Design the base on which a figure's neck stands. It bridges two upright frame plates and is needed 20 times a year.

From the frame's middle, with y to the rear: the frame plates' top edges are 10 mm thick, centred on y = ±25, and straight from x = -36 to 36. They have M4 threads at x = ±30. The neck's first servo sits in a sheet cradle on top. The cradle's foot is centred on y = 8, with clearance holes for M3 at x = ±9 and y = -4 and 20; its screws go in from above, because the spine blocks the way from below. Two rubber bumpers with M4 studs, 5 mm long, stand at (±46, 8) and catch the unpowered head.

The servo can stall at 9 N m, rolling the neck sideways. A bumper may then take 200 N. Cables rise behind y = 42. Indoors.

Nobody can hold a nut under this plate, so the threads have to be in it. That sets 5 mm: ten turns of M3, and the full length of the bumpers' studs.

At stall, 9 N m across screws 18 mm apart is 500 N a side. Spanning 50 mm between the frame's screws, a strip 35 mm wide sees 6.3 N m over 146 mm³, or 43 MPa. A bumper's 200 N, 16 mm outside the frame's screws, gives only 14 MPa. 6061 takes both.

The piece is flat, so it is laser-cut, then drilled and tapped. It is 108 mm wide at the bumpers and ends at y = 32, clear of the cables. Towards the front it narrows to 78 mm. Four 4.5 mm holes take the frame's screws. Tumbling removes the burrs, and it is anodised.

CAD program (FreeCAD, mm):

```python
"""Neck plate. x and y count from the frame's middle, z from the floor: the frame's top edges lie at 1505."""

import FreeCAD as App
import Part
from FreeCAD import Vector

NECK_Y = 8


def corners(w, h, x=0, y=0):
    return [(x + a * w / 2, y + b * h / 2) for a, b in ((-1, -1), (1, -1), (1, 1), (-1, 1))]


def holes(d, points, z, depth):
    return [Part.makeCylinder(d / 2, depth, Vector(x, y, z)) for x, y in points]


POST = 40
CLEAR = {2: 2.4, 2.5: 2.9, 3: 3.4, 4: 4.5, 5: 5.5, 6: 6.6, 8: 9, 10: 11}

FRAME_T = 10
FRAME_TOP = 1505
NECK_PLATE_BOLTS = corners(60, POST + FRAME_T)
NECK_PLATE_T = 5
NECK_BOLTS = corners(18, 24, y=NECK_Y)
BUMPERS = [(s * 46, NECK_Y) for s in (1, -1)]
NECK_PLATE_HOLES = (holes(CLEAR[4], NECK_PLATE_BOLTS, FRAME_TOP, NECK_PLATE_T)
                    + holes(3, NECK_BOLTS, FRAME_TOP, NECK_PLATE_T)
                    + holes(4, BUMPERS, FRAME_TOP, NECK_PLATE_T))

right = [(39, -32), (54, 0), (54, 32)]
CORNER_R = 6

points = [Vector(x, y, FRAME_TOP) for x, y in right + [(-x, y) for x, y in right[::-1]]]
outline = Part.Face(Part.makePolygon(points + points[:1]))
plate = outline.extrude(Vector(0, 0, NECK_PLATE_T))

upright = [e for e in plate.Edges if abs(e.Vertexes[0].Z - e.Vertexes[-1].Z) > NECK_PLATE_T / 2]
plate = plate.makeFillet(CORNER_R, upright)

result = plate.cut(NECK_PLATE_HOLES)
Part.show(result)
```
